A robot gripper comes to the arm as a closed unit. This part stays on the arm's flange, and the gripper slides up over it and is fixed from outside.

Datum: flange face, z = 0, tool toward −z; y toward the gripper's rear.
- Flange: ISO 9409-1-50-4-M6, with a 63 mm boss, a 31.5 mm recess 6.5 mm deep and, on the 50 mm circle, a 6 mm hole for a dowel that is pressed into this part.
- Gripper: a pocket 64 mm (x) by 52 mm (y), corner radius 4 mm, open toward the flange. Its rear wall may be drilled.
- The gripper's motor starts at z = −16.
- A plug 11 mm across sits in the flange's centre down to z = −14. Its 5 mm lead leaves toward −x at z = −10 and runs down the pocket's side.
- Holding moment 14 Nm with the tool level.
- No water may enter at the flange or between the two parts.
- The gripper must come off without being opened.
- 50 a year.

The part is a block that fills the gripper's pocket, milled from 6061-T6 and anodised. It is 63.8 by 51.9 mm and 12 mm high, which leaves 4 mm to the motor.

Its back lies flush with the pocket's rear wall. Two M4 threads there, 10 mm deep, let screws from outside draw the gripper onto that face. The 0.1 mm of room is at the front and at each end, so the gripper slides on and still seats without play. At worst the 14 Nm acts on a 4 mm lever, from the screws to the lower edge: 14 / 0.004 / 2 = 1,750 N on each M4, or 199 MPa.

A spigot 5.5 mm high centres the block in the flange. Four 6.6 mm holes are counterbored from below for the M6 heads.

One O-ring groove runs round the sides, and another on the top face encloses all flange holes. The two M4 screws enter below the side ring, so each needs a bonded seal under its head. A 20 mm centre hole takes the plug, and a slot 6 mm wide leads its cable to the side.

The model, in build123d:

```python
"""Gripper adapter. Fits ISO 9409-1-50-4-M6; the closed gripper slides over it and its O-ring up to the flange, and two screws from outside hold it"""

from math import cos, radians, sin
from build123d import *

PITCH = {2.5: 0.45, 3: 0.5, 4: 0.7, 5: 0.8, 6: 1, 8: 1.25, 10: 1, 12: 1, 20: 1.5, 22: 1}
CLEAR = {2.5: 2.9, 3: 3.4, 4: 4.5, 5: 5.5, 6: 6.6, 8: 9}
LEAD_IN = 0.5
SLIP = 0.04
PRESS = 0.02
FACE_SEAL, RIM_SEAL = (1, 0.75, 1.5), (1.5, 1.1, 2)  # O-rings of the tool end and the gripper: cord, depth and width of the groove
ISO_PCD = 50
ISO_PILOT = 31.5
ISO_PILOT_DEPTH = 6.5
ISO_DOWEL = 6
ROOM_W = 64
ROOM_D = 52
ADAPTER_H = 12
ROOM_R = 4
RIM_SEAL_Z = -2.5
BOSS_SEAL = (59.4, 48.4)
ADAPTER_HOLE = 20
ADAPTER_SLOT = (26, 6)
PLAY = 0.1
ADAPTER_SCREWS = [(-7, -7), (7, -7)]
BASE = (Align.CENTER, Align.CENTER, Align.MIN)
TOP = (Align.CENTER, Align.CENTER, Align.MAX)


def polar(r, angle):
    return r * cos(radians(angle)), r * sin(radians(angle))


def circle_of(d, count, start=0):
    return [polar(d / 2, start + k * 360 / count) for k in range(count)]


def tapped(d, depth):
    """Blind threads at the current locations, with the tap drill three pitches deeper."""
    Cylinder(d / 2, depth, align=TOP, mode=Mode.SUBTRACT)
    Cylinder((d - PITCH[d]) / 2, depth + 3 * PITCH[d], align=TOP, mode=Mode.SUBTRACT)


def bored(d, depth):
    Cylinder(d / 2, depth, align=TOP, mode=Mode.SUBTRACT)


def at(plane, points):
    return Locations([plane * Pos(x, y) for x, y in points])


ISO_HOLES = circle_of(ISO_PCD, 4, 45)
ISO_DOWEL_AT = (ISO_PCD / 2, 0)


def room_section(more=0):
    """Across the motor's room; the adapter's O-ring follows its corners."""
    with BuildSketch() as sketch:
        RectangleRounded(ROOM_W + 2 * more, ROOM_D + 2 * more, ROOM_R + more)
    return sketch.sketch


ADAPTER_BACK, ADAPTER_THREAD = Plane((0, ROOM_D / 2, 0), x_dir=(-1, 0, 0), z_dir=(0, 1, 0)), 10
ADAPTER_PILOT = ISO_PILOT_DEPTH - 1


def adapter_outline(more=0):
    """Its screws draw the gripper's rear half onto its back; it has play at the front and at both ends."""
    with BuildSketch() as sketch:
        with Locations((0, PLAY / 2)):
            RectangleRounded(ROOM_W - 2 * PLAY + 2 * more, ROOM_D - PLAY + 2 * more, ROOM_R + more)
    return sketch.sketch


def boss_seal_outline(more=0):
    """On the flange's boss, outside all of its holes."""
    with BuildSketch() as sketch:
        Circle(BOSS_SEAL[0] / 2 + more)
        Rectangle(ROOM_W, BOSS_SEAL[1] + 2 * more, mode=Mode.INTERSECT)
        fillet(sketch.vertices().filter_by(lambda v: abs(v.Y) > 1), ROOM_R + more)
    return sketch.sketch


(_, face_depth, face_width), (_, rim_depth, rim_width) = FACE_SEAL, RIM_SEAL
with BuildPart() as adapter:
    extrude(adapter_outline(), -ADAPTER_H, dir=(0, 0, 1))
    chamfer(adapter.edges().group_by(Axis.Z)[0], 1)
    Cylinder((ISO_PILOT - SLIP) / 2, ADAPTER_PILOT, align=BASE)
    chamfer(adapter.edges().sort_by(Axis.Z)[-1], LEAD_IN)
    extrude(Plane.XY.offset(RIM_SEAL_Z) * (room_section(1) - room_section(-rim_depth)), rim_width / 2, both=True, mode=Mode.SUBTRACT)
    extrude(boss_seal_outline(face_width / 2) - boss_seal_outline(-face_width / 2), -face_depth, dir=(0, 0, 1), mode=Mode.SUBTRACT)
    Hole(ADAPTER_HOLE / 2)
    with BuildSketch(Plane.XY.offset(-ADAPTER_H)):
        with Locations((-ADAPTER_SLOT[0] / 2, 0)):
            SlotCenterToCenter(*ADAPTER_SLOT)
    extrude(amount=ADAPTER_SLOT[1], mode=Mode.SUBTRACT)
    with at(Plane.XY, ISO_HOLES):
        bored(CLEAR[6], ADAPTER_H)
    with at(Plane.XY.offset(-6), ISO_HOLES):
        bored(11, ADAPTER_H)
    with at(Plane.XY, [ISO_DOWEL_AT]):
        bored(ISO_DOWEL - PRESS, ADAPTER_H)
    with at(ADAPTER_BACK, ADAPTER_SCREWS):
        tapped(4, ADAPTER_THREAD)

result = adapter.part
```
